Two air tubes are the uprights of a kerosene lantern, and each is made of two halves that meet in the plane x = 0; this is the half that closes the joint over its partner's flanges, which are 2 mm wide and 0.4 mm thick and lie on that plane. With y measured outward from the lantern's axis and z up from its base, the tube runs from a 19 by 12 mm port in the tank's sloping top, centred at y = 59.5 and z = 56, to a 16.5 by 19.1 mm port in a flat face of 0.4 mm sheet at y = 39, centred at z = 244, and stays outside y = 57 beside the globe. It needs 180 mm² of clear passage, takes a 5.4 mm eyelet on the joint at z = 222 for a handle that pulls 7.5 N, and stands in rain; 200,000 halves are made a year.

At 200,000 a year a pressing die pays for itself, so the half is pressed from 0.4 mm DC01 steel, tinned for soldering and later painted. The complete tube is 16.4 by 19 mm outside and leaves about 220 mm² clear.

Strength is no issue: 7.5 N on about 22 mm² of wall is 0.3 MPa. Dents are, so a rib 5 mm wide runs lengthwise and four beads cross it.

The flange reaches 2.4 mm out, turns round the partner's edge and comes back over it by 1.2 mm, which locks the halves without welding. Round the two bends on the globe's side this lip is left off, because it would tear there. Unfolded, the flange reaches about 4.4 mm out, so at the 7 mm bend below the head the lip's free edge would have to stretch from a radius of 2.6 mm to 6.2 mm, some 140%, and at the 16 mm bend above the tank from 11.6 to 15.2 mm, 31%; DC01 breaks at about 30%. So only the flat flange, 2 mm wide, follows these two bends, for 13 and 27 mm; the lip on the straights and along the outer edge, except at the eyelet's pad, still locks the halves.

At the head, a collar stands on each side of the sheet: the inner one is swaged once the end is through the port. At the tank, a collar 1.6 mm wide follows the slope and gives the solder a lap.

The seam stops at a flat pad 15.8 mm wide, so that the eyelet's rim can lie down.

CAD program (CadQuery, mm):

```python
"""Folded tube half."""

from itertools import pairwise
from math import copysign, radians, sin, tan
import cadquery as cq

sheet = 0.4
wall_r = 78.5
shoulder_z = 41.5
ledge_z = 64.8
dome = [(0, ledge_z), (32.5, ledge_z, 1), (34.2, 67, 1.6), (59, 56.5, 70), (wall_r, shoulder_z, 4), (wall_r, 28.5, 2)]
tube_w, tube_depth, tube_round, tube_lean = 16.4, 19, 6.9, 4
tube_y = lambda z: 78 - (z - 80) * tan(radians(tube_lean))  # the middle of the straight
mouth_z, boss_y, boss_d = 244, 39, 24.5
tube_outline = [(20, mouth_z + tube_depth / 2), (tube_y(253) + tube_depth / 2, mouth_z + tube_depth / 2, 24),
                (tube_y(62) + tube_depth / 2, 62, 42), (65, 33, 10), (27, 41, 10), (27, 60.5, 10), (tube_y(63) - tube_depth / 2, 63, 16),
                (tube_y(235) - tube_depth / 2, mouth_z - tube_depth / 2, 7), (20, mouth_z - tube_depth / 2)]
rib_h, rib_w, rib_r = 0.9, 5, 1.3
seam_w, seam_lap = 2, 1.2
bead_zs, bead_r, bead_h = (83, 124, 162, 197), 1.5, 0.5
collar_w, collar_h = 1.6, 2 * sheet  # the bead that is swaged flat at each end
eyelet_z = 222
eyelet_hole = 5
eyelet_t = 0.2
pad_length, pad_w, pad_rise, pad_above, pad_r = 22, 15.8, 0.3, 4.5, 3  # the flat round the eyelet


def corners(profile, depth):
    """The profile that runs at a depth to the right of this one."""
    ways = [(cq.Vector(*b[:2]) - cq.Vector(*a[:2])).normalized() for a, b in pairwise(profile)]
    moved = []
    for corner, (a, b) in zip(profile, pairwise([ways[0], *ways, ways[-1]])):
        point = cq.Vector(*corner[:2]) + (a + b).cross(cq.Vector(0, 0, 1)) * (depth / (1 + a.dot(b)))
        moved.append((point.x, point.y, 0 if a is b else corner[2] + depth * copysign(1, a.cross(b).z)))
    return moved


def plate_wire(work, outline):
    """The closed line round corners (u, v, radius), drawn on a workplane."""
    rounds = []
    for before, corner, after in zip([outline[-1], *outline], outline, [*outline[1:], outline[0]]):
        point, r = cq.Vector(*corner[:2]), corner[2]
        a = (cq.Vector(*before[:2]) - point).normalized()
        b = (cq.Vector(*after[:2]) - point).normalized()
        half = a.getAngle(b) / 2
        middle = point + (a + b).normalized() * (r / sin(half) - r)
        rounds.append((point + a * (r / tan(half)), middle, point + b * (r / tan(half)), r))
    start = rounds[-1][2]
    work = work.moveTo(start.x, start.y)
    for arrive, middle, leave, r in rounds:
        work = work.lineTo(arrive.x, arrive.y)
        if r:
            work = work.threePointArc((middle.x, middle.y), (leave.x, leave.y))
    return work.close()


def filled(profile, depth=0):
    """The round body between the axis and a profile that starts on it."""
    line = corners(profile, depth)
    return plate_wire(cq.Workplane("XZ"), [*line, (0, line[-1][1], 0)]).revolve(360, (0, 0, 0), (0, 1, 0))


def bent(path, d):
    """A round wire along a path."""
    start = cq.Plane(origin=path.startPoint(), normal=path.tangentAt(0))
    return cq.Workplane(start).circle(d / 2).sweep(path, transition="transformed")


def tube_station(z):
    """The place on the straight at a height, with its z along the tube and its y outward."""
    return cq.Location((0, tube_y(z), z), (1, 0, 0), tube_lean)


eyelet_place = tube_station(eyelet_z) * cq.Location((0, tube_depth / 2 + pad_rise, 0), (1, 0, 0), -90)


def tube_slab(depth, x0, x1):
    """The tube's outline from the side, run on into head and fount, as a slab from x0 to x1."""
    return plate_wire(cq.Workplane("YZ", origin=(x0, 0, 0)), corners(tube_outline, depth)).extrude(x1 - x0)


def pillow(inset, half, edge_r):
    return tube_slab(inset, -half, half).edges("not (|X or <Y)").fillet(edge_r)


def tube_body(depth):
    """The tube with its lengthwise rib, as a body at a depth under its skin."""
    return pillow(depth, tube_w / 2 - rib_h - depth, tube_round - depth).union(
        pillow((tube_depth - rib_w) / 2 + depth, tube_w / 2 - depth, rib_r - depth)
    )


def tube_form(depth):
    """The tube's body with its cross beads and the flat for the eyelet."""
    sunk = bead_r - bead_h
    u, v, r = tube_w / 2 - rib_h - sunk, tube_depth / 2 - sunk, tube_round - sunk
    section = plate_wire(cq.Workplane("XY"), [(u, v, r), (-u, v, r), (-u, -v, r), (u, -v, r)]).val()
    bead = bent(section, 2 * (bead_r - depth)).val()
    form = (
        cq.Workplane(cq.Plane(eyelet_place * cq.Location((0, -pad_above, -depth))))
        .rect(pad_w - 2 * depth, pad_length - 2 * depth)
        .extrude(-tube_depth / 2)
        .edges()
        .fillet(pad_r - depth)
        .union(tube_body(depth))
    )
    for z in bead_zs:
        form = form.union(cq.Workplane(obj=bead.moved(tube_station(z))))
    return form


def tube_seam(layers):
    """The flanges along both edges, from layers of (x from, x to, reach from, reach to)."""
    seam = cq.Workplane("XY")
    for x0, x1, near, far in layers:
        seam = seam.union(tube_slab(-far, x0, x1).cut(tube_slab(-near, x0, x1)))
    return (
        seam.cut(filled(dome, -collar_h - 0.1))
        .cut(cq.Workplane("XY").box(tube_w, 2 * (boss_y + collar_h + 0.1), 600))
        .cut(
            cq.Workplane(cq.Plane(eyelet_place * cq.Location((0, -pad_above, 0))))
            .box(tube_w, pad_length, tube_depth / 2)
        )
    )


folded_seam = [(-sheet, 0, -sheet / 2, seam_w + sheet), (0, sheet, seam_w, seam_w + sheet), (sheet, 2 * sheet, seam_w - seam_lap, seam_w + sheet)]
side = -1

# Round the two bends on the globe's side the lip would tear, so only the flat flange follows them
lip_gaps = cq.Workplane("XY")
for y, z, r in tube_outline[-3:-1]:
    length = r + 1  # from the bend's corner to just past its ends
    lip_gaps = lip_gaps.union(cq.Workplane("XY", origin=(0, y - length / 2, z)).box(2 * seam_w, length, 2 * length))
lip_gaps = lip_gaps.cut(tube_slab(-seam_w, -seam_w, 0))

collars = filled(dome, -collar_h)
for y, thick in ((boss_y + collar_h / 2, collar_h), (boss_y - 1.5 * sheet, sheet)):
    collars = collars.union(cq.Workplane("XY", origin=(0, y, mouth_z)).box(2 * boss_d, thick, 2 * boss_d))
collars = collars.intersect(pillow(-collar_w, tube_w / 2 - rib_h + collar_w + 0.4, tube_round + collar_w))

result = (
    collars.union(tube_form(0))
    .intersect(cq.Workplane("XY", origin=(side * 50, 0, 150)).box(100, 400, 600))
    .union(tube_seam(folded_seam).cut(lip_gaps))
    .cut(tube_form(sheet))
    .cut(filled(dome))
    .cut(cq.Workplane("XY").box(2 * boss_d, 2 * (boss_y - 2 * sheet), 600))
    .cut(cq.Workplane(cq.Plane(eyelet_place)).cylinder(4, eyelet_hole / 2 + eyelet_t + 0.02))
)
```
